This part ties the two main landing legs of a 6.65 kg drone together inside the belly. In the worst landing each foot is pushed up with 330 N.

Datum: x aft from the rear face of the nylon cradle ahead of the part, y from the centre line, z from the floor's underside. Each leg's axis runs from the foot at (-30, ±116, -115) to (14, ±17, -4). Its socket is 11.9 mm across and ends 154.5 mm along that axis from the foot; it is to be bonded in. The floor is closed, with the battery on it. At x 0 the belly's inner face lies at z -20.5 in the middle, -12.8 at y 29 and -6.0 at y 37, and at x 23 up to 0.6 mm lower; a seam strip 14 mm wide and 0.4 mm high runs along its middle. The cradle has a 10.8 mm peg, 5 mm long, at z -10.5. A plywood frame stands at x 23.

300 a year, outdoors.

A leg meets the belly about 141 mm along its axis, so the socket enters this part with 330 × 98 = 32 N m. Only some 13.5 mm of it lies inside. The bearing pressure is 6 × 32,300 / (12 × 13.5²) = 89 MPa, too much for nylon but a third of the yield of 6061-T6. I mill the yoke from flat bar and anodise it.

One piece takes both sockets, so the legs' opposite sideways moments cancel in metal. It fills the 23 mm between cradle and frame and is 74 mm wide. The top is flat for the floor, and the underside follows the belly with a glue gap. Its middle is flat and clears the seam strip.

The 12 mm bores are drilled in a jig along the legs' axes. They are blind and stop just short of the top face, so a leg can't push into the battery's floor.

An 11 mm hole takes the cradle's peg. At that section the metal above and below it carries about 25 MPa.

The part in CadQuery (millimetres):

```python
"""Gear yoke. It takes both legs' sockets, so that their sideways moments meet in metal.

Here x runs aft from the drone's nose and z up from the ground: the brief's datum lies at x 259, z 121.
"""

import math
import cadquery as cq

HULL_WALL = 1.25
GLUE = 0.19  # glue line between a skin and what is bonded to it
HULL = [(x, half, low, high, (low + high) / 2, 2.3) for x, half, low, high in [
    (5, 1.5, 155, 159), (7, 4.8, 150.5, 163.5), (14, 9.5, 143.5, 171), (34, 17.5, 132.5, 186), (72, 29, 120, 207), (130, 43, 108, 230),
    (200, 53, 101, 246), (280, 58, 99, 255), (360, 59, 101, 253), (460, 56, 106, 242), (570, 48, 115, 227), (680, 40, 126, 213),
    (780, 34, 136, 202), (880, 30, 142, 195), (980, 27, 144, 193), (1080, 25, 145, 193)]]
LEG_FOOT, LEG_TOP = (229, 116, 6), (273, 17, 117)  # two points on the leg's rod
LEG_SOCKET = (11.9, 127, 154.5)
YOKE = (259, 282, 37)
YOKE_BORE = 12
YOKE_HOLE = (110.5, 11)
FLOOR_Z = 121


def row_at(rows, x):
    """The row at x, on curves that pass through the given rows and never overshoot them."""
    k = min(max(sum(row[0] <= x for row in rows) - 1, 0), len(rows) - 2)

    def slope(i, j):
        near = rows[max(i - 1, 0):i + 2]
        (g, p), (h, q) = [(b[0] - a[0], (b[j] - a[j]) / (b[0] - a[0])) for a, b in (near[:2], near[-2:])]
        return 3 * (g + h) / ((2 * h + g) / p + (h + 2 * g) / q) if p * q > 0 else 0

    a, b = rows[k], rows[k + 1]
    h = b[0] - a[0]
    t = (x - a[0]) / h
    return [(1 + 2 * t) * (1 - t) ** 2 * a[j] + t * (1 - t) ** 2 * h * slope(k, j) + t * t * (3 - 2 * t) * b[j] + t * t * (t - 1) * h * slope(k + 1, j)
            for j in range(1, len(a))]


def oval(rows, x, depth=0.0):
    """Half width, bottom, top, widest line and fullness at x, so deep under the surface."""
    row, before, after = row_at(rows, x), row_at(rows, x - 0.1), row_at(rows, x + 0.1)
    inward = [depth * math.hypot(1, (b - a) / 0.2) for a, b in zip(before[:3], after[:3])]
    return row[0] - inward[0], row[1] + inward[1], row[2] - inward[2], row[3], row[4]


def hull_z(x, y, depth=0.0):
    half, low, high, mid, n = oval(HULL, x, depth)
    return mid + (high - mid) * (1 - (abs(y) / half) ** n) ** (1 / n)


def yoke_outline():
    """Seen along the aircraft: x is y, y is z."""
    half, ys = YOKE[2], (12, 20, 29, YOKE[2])
    middle = oval(HULL, YOKE[0])[3]
    belly = [(y, round(2 * middle - hull_z(YOKE[0], y, HULL_WALL + GLUE), 1)) for y in ys]
    other = [(-y, z) for y, z in belly]
    return (
        cq.Workplane("YZ", origin=(YOKE[0], 0, 0))
        .moveTo(-half, FLOOR_Z)
        .lineTo(half, FLOOR_Z)
        .lineTo(*belly[-1])
        .spline(belly[-2::-1], includeCurrent=True)
        .lineTo(*other[0])
        .spline(other[1:], includeCurrent=True)
        .close()
    )


def drilled(d, start, end):
    """What a twist drill takes out along the leg, between two distances from its foot."""
    way = cq.Vector(*LEG_TOP) - cq.Vector(*LEG_FOOT)
    along = cq.Plane(origin=LEG_FOOT, xDir=way, normal=way.cross(cq.Vector(1, 0, 0)))
    return (
        cq.Workplane(along)
        .polyline([(start, 0), (start, d / 2), (end, d / 2), (end + 0.3 * d, 0)])
        .close()
        .revolve(360, (0, 0), (1, 0))
    )


x0, x1, _ = YOKE
hole = cq.Workplane("YZ", origin=(x0, 0, YOKE_HOLE[0])).circle(YOKE_HOLE[1] / 2).extrude(x1 - x0)
bore = drilled(YOKE_BORE, LEG_SOCKET[1], LEG_SOCKET[2])

result = yoke_outline().extrude(x1 - x0).cut(hole).cut(bore).cut(bore.mirror("XZ"))
```
